A wheeled trolley carries a gantry of about 160 kg. Two long beams run along its front and back, and this part joins them at each end of the trolley.

- The long beams' inner faces are 580 mm apart. Each beam is 40 mm thick and 80 mm high, with two 9 mm holes, 20 mm above and 20 mm below its middle.
- The part's underside is level with the long beams' undersides. A castor plate lies against it at each end, held there by one M8 screw 60 mm from the long beam's inner face, on the part's centreline.
- Each castor swivels about an axis 20 mm inside the long beam's face. Its wheel trails by 60 mm any way and carries up to 500 N.
- Used outdoors, in dust.
- 20 are needed a year.

The part is a strut with a screwed joint at each end and a castor screw near each end. Slot profile, 40 x 80 on edge, gives all of these without a bracket. It is sawn to 580 mm from 6063-T6.

Its two cores lie 40 mm apart, opposite the long beams' holes. At 6.8 mm they are already the right size for an M8 thread, so both ends are simply tapped 22 mm deep. Two screws at each end also keep the beam from turning.

The slot in the underside takes the castor screws in slot nuts, so nothing is drilled there.

Stress is low. With both wheels 80 mm from the beam's ends, the moment between them is 500 x 80 = 40,000 N mm. Counting only the outer skins, 51 mm² each and 78 mm apart, that is about 10 MPa.

The part in build123d (millimetres):

```python
"""End beam, stood on its front end at Z = 0; in the trolley Z runs to the back and X points up."""

from functools import cache
from typing import NamedTuple
from build123d import *

UP = Vector(0, 0, 1)
SIDES = (-1, 1)
PITCH = {3: 0.5, 4: 0.7, 5: 0.8, 6: 1.0, 8: 1.25, 12: 1.0, 14: 2.0, 16: 1.5, 22: 1.5}
TAP_DRILL = {3: 2.5, 4: 3.3, 5: 4.2, 6: 5.0, 8: 6.8}
LEAD_IN = 0.5


class Bore(NamedTuple):
    at: Vector  # its mouth
    out: Vector  # the way the mouth looks
    d: float
    depth: float
    kind: str  # through, flat (floor), seat (bored, with a lead-in), tap, blind tap


def tapped(points, out, size, depth, blind=True):
    return [Bore(Vector(p), out, size, depth, "blind tap" if blind else "tap") for p in points]


def mirrored(half):
    """A closed outline from its right half, given from the bottom up."""
    return half + [(-x, *rest) for x, *rest in reversed(half)]


class Series(NamedTuple):
    grid: float
    slot: float  # opening
    lip: float
    skin: float
    cavity: float  # half its width
    depth: float
    web: float  # step of the diagonal web
    core: float
    radius: float


S40 = Series(40, 8.2, 4.3, 1.6, 10.2, 12.5, 1.3, 6.8, 4)  # 40 series, slot 8, light; core for M8
P = S40.grid
HALF = P / 2


class Bar(NamedTuple):
    series: Series
    cells: int  # side by side along X; the bar runs along Z from 0
    length: float
    holes: list = []


def core_taps(length, ends, cells=(0,)):
    return [hole for end in ends for hole in tapped([(x, 0, length * (end > 0)) for x in cells], UP * end, 8, 22)]


TROLLEY_DEPTH = 580  # between the trolley's long beams: longer than the gantry's frame is deep, against tipping
PAIR = (-HALF, HALF)
END_BEAM = Bar(S40, 2, TROLLEY_DEPTH, core_taps(TROLLEY_DEPTH, SIDES, PAIR))
CUT = Mode.SUBTRACT
STANDING = (Align.CENTER, Align.CENTER, Align.MIN)


def outline(corners):
    """A face through corners (x, y) or (x, y, radius)."""
    with BuildSketch() as sketch:
        Polygon(*[corner[:2] for corner in corners], align=None)
        for x, y, *radius in corners:
            if radius:
                fillet(sketch.vertices().sort_by_distance((x, y, 0))[0], radius[0])
    return sketch.sketch


def turn(corners, plane=Plane.XY, mode=Mode.ADD):
    """Revolves (radius, height) corners about the plane's normal."""
    revolve(plane * (Plane.XZ * outline(corners)), Axis(plane.origin, plane.z_dir), mode=mode)


def rod(at, way, d, length, mode=Mode.ADD):
    with Locations(Plane(at, z_dir=way)):
        Cylinder(d / 2, length, align=STANDING, mode=mode)


def drill(holes):
    for at, out, d, depth, kind in holes:
        rod(at, -out, d, depth, CUT)
        if kind == "blind tap":
            rod(at, -out, TAP_DRILL[d], depth + 2 * PITCH[d], CUT)
        if kind == "seat":
            turn([(0, 0), (0, -LEAD_IN), (d / 2, -LEAD_IN), (d / 2 + LEAD_IN, 0)], Plane(at, z_dir=out), CUT)


@cache
def slot_section(series, cells):
    half = series.grid / 2
    centres = [(k - (cells - 1) / 2) * series.grid for k in range(cells)]
    floor = half - series.depth
    flank = [(floor - series.web, floor), (series.cavity, series.cavity + series.web), (series.cavity, half - series.skin)]
    if series.lip > series.skin:
        flank += [(series.slot / 2 + series.skin, half - series.skin), (series.slot / 2 + series.skin, half - series.lip)]
    slot = outline(mirrored(flank + [(series.slot / 2, half - series.lip), (series.slot / 2, half + 1)]))
    near, far = series.cavity + series.skin, half - series.skin
    rise = [(series.depth, floor - series.web), (half - near, near - series.web), (half - near, far)]
    chamber = outline(mirrored([(x, -y) for x, y in reversed(rise)] + rise))
    corner = outline([(near, near, 0.5), (far, near, 0.5), (far, far, series.radius - series.skin), (near, far, 0.5)]) if series is S40 else None
    with BuildSketch() as section:
        RectangleRounded(cells * series.grid, series.grid, series.radius)
        with Locations(*[(x, 0) for x in centres]):
            Circle(series.core / 2, mode=CUT)
        for x, angle in [(x, a) for x in centres for a in (0, 180)] + [(centres[0], 90), (centres[-1], -90)]:
            add(Pos(x, 0) * Rot(0, 0, angle) * slot, mode=CUT)
        for x in centres[1:]:
            add(Pos(x - half, 0) * chamber, mode=CUT)
        for x, angle in [(centres[-1], 0), (centres[0], 90), (centres[0], 180), (centres[-1], 270)] if corner else []:
            add(Pos(x, 0) * Rot(0, 0, angle) * corner, mode=CUT)
    return section.sketch


bar = END_BEAM

with BuildPart() as piece:
    extrude(slot_section(bar.series, bar.cells), bar.length, dir=UP)
    drill(bar.holes)

result = piece.part
```
